Inside a robot's tilting screen head, one part has to join everything. Positions are (y across, z up) from the tilt axis; the part's front face is 45.5 ahead of that axis.

- A tilt bracket, 88 wide, carries the head by four M4 screws at (±24, ±12).
- Front and rear shells are screwed together through this part by eight 2.9 mm screws: y ±85 and ±135, z −116 and 93.
- A computer giving off 8 W stands on the back by four M3 screws, 88 × 62 apart about (104, 8). Its flat display cable leaves downward to the front, its camera and antenna leads upward to the front.
- A rear hood needs two M3 standoffs at (±24, 50).
- The shells leave 330 × 230 inside, centred at z = −10.
- Loads: 10 N of finger push at the screen's edge, 164 from the middle; 100 N downward on the top.
- 1,500 a year.

Everything meets in one plane, so a flat plate does the job with no bends. I cut it by laser from 3 mm aluminium 5052, which is light, needs no tool of its own and spreads the computer's 8 W.

The plate is 323 × 223 mm, so it fills the shells with 3.5 mm to spare all round and reaches all eight shell screws. Those pass through clear holes and clamp both shells on it. The computer's four holes are tapped M3 in the plate, and the standoffs are pressed in.

Two windows above and below the computer let its cables through to the front. Two larger ones take out about 130 g. The biggest leaves 75 mm of plate above and below it together. A 10 N push at the screen's edge acts there on a lever of 100 mm: 1,000 N mm / (75 × 3.04² / 6) = 9 MPa, which is little for this alloy.

CAD program (build123d, mm):

```python
"""Head frame. Carries bezel, housing and computer on the tilt bracket, and spreads the computer's heat."""

import math
from build123d import *

FAR = 1500
FRONT = Plane.YZ
SIDES = (-1, 1)
CLEAR = {2: 2.4, 2.5: 2.9, 3: 3.4, 4: 4.5, 5: 5.5, 6: 6.6, 8: 9}  # clearance holes
HEAD_W, HEAD_H, HEAD_R, HEAD_MID = 335, 235, 22, -10
HEAD_SCREWS = [(y, z) for y in (-135, -85, 85, 135) for z in (-116, 93)]
HOOD_SCREWS = [(-24, 50), (24, 50)]
PLATE = 3.04
STANDOFF_HOLE = 4.2
TILT_BRACKET_SCREWS = [(s * 24, z) for s in SIDES for z in (-12, 12)]
HEAD_FRAME_X = -45.5
HEAD_FRAME_T = PLATE
COMPUTER_AT = (104, 8)
COMPUTER_HOLES = (88, 62)


def rect(u0, u1, v0, v1, radius=0):
    return [(u0, v0, radius), (u1, v0, radius), (u1, v1, radius), (u0, v1, radius)]


def corners(points):
    """Each corner of an outline, the ways to its two neighbours, and its radius."""
    spots = [Vector(*p[:2]) for p in points]
    for k, (here, p) in enumerate(zip(spots, points)):
        yield here, (spots[k - 1] - here).normalized(), (spots[(k + 1) % len(spots)] - here).normalized(), p[2] if len(p) > 2 else 0


def grown(points, by):
    """The outline moved outward."""
    hand = math.copysign(1, sum(a[0] * b[1] - a[1] * b[0] for a, b in zip(points, [*points[1:], points[0]])))
    moved = []
    for here, back, on, radius in corners(points):
        first, second = Vector(-back.Y, back.X) * hand, Vector(on.Y, -on.X) * hand
        spot = here + (first + second) * by / (1 + first.dot(second))
        moved.append((spot.X, spot.Y, radius and max(radius + by * math.copysign(1, on.cross(back).Z * hand), 0.8)))
    return moved


def outline(plane, points):
    """The face inside an outline with rounded corners."""
    runs = []
    for here, back, on, radius in corners(points):
        half = math.radians(back.get_angle(on)) / 2
        if radius:
            leg, crest = radius / math.tan(half), radius / math.sin(half) - radius
            runs.append((here + back * leg, here + (back + on).normalized() * crest, here + on * leg))
        else:
            runs.append((here,))
    edges = []
    for run, following in zip(runs, [*runs[1:], runs[0]]):
        edges += [Edge.make_three_point_arc(*run)] if len(run) == 3 else []
        edges.append(Edge.make_line(run[-1], following[0]))
    face = Face(Wire(edges))
    return plane * (face if face.normal_at().Z > 0 else -face)


def seats(plane, height, points, way=1):
    """Planes at these points of a plane, facing along its normal or against it."""
    return [Plane(plane.from_local_coords((u, v, height)), x_dir=plane.x_dir, z_dir=plane.z_dir * way) for u, v in points]


def pins(planes, d, start, end):
    return [Solid.make_cylinder(d / 2, end - start, p.offset(start)) for p in planes]


def head_outline(inset=0.0):
    return grown(rect(-HEAD_W / 2, HEAD_W / 2, HEAD_MID - HEAD_H / 2, HEAD_MID + HEAD_H / 2, HEAD_R), -inset)


def bores(plane, points, d, start=-FAR, end=FAR):
    return pins(seats(plane, 0, points), d, start, end)


def grid(centre, pitch):
    return [(centre[0] + u * pitch[0] / 2, centre[1] + v * pitch[1] / 2) for u in SIDES[not pitch[0]:] for v in SIDES[not pitch[1]:]]


with BuildPart() as frame:
    extrude(outline(FRONT.offset(HEAD_FRAME_X), head_outline(6)), HEAD_FRAME_T)
    for points, d in ((HEAD_SCREWS, CLEAR[3]), (TILT_BRACKET_SCREWS, CLEAR[4]), (HOOD_SCREWS, STANDOFF_HOLE), (grid(COMPUTER_AT, COMPUTER_HOLES), 3)):
        add(bores(FRONT, points, d), mode=Mode.SUBTRACT)
    for window in (rect(40, 128, 52, 84, 5), rect(80, 128, -76, -34, 5), rect(-140, -64, -84, 64, 12), rect(-44, 56, -96, -44, 12)):
        extrude(outline(FRONT, window), -FAR, mode=Mode.SUBTRACT)

result = frame.part
```
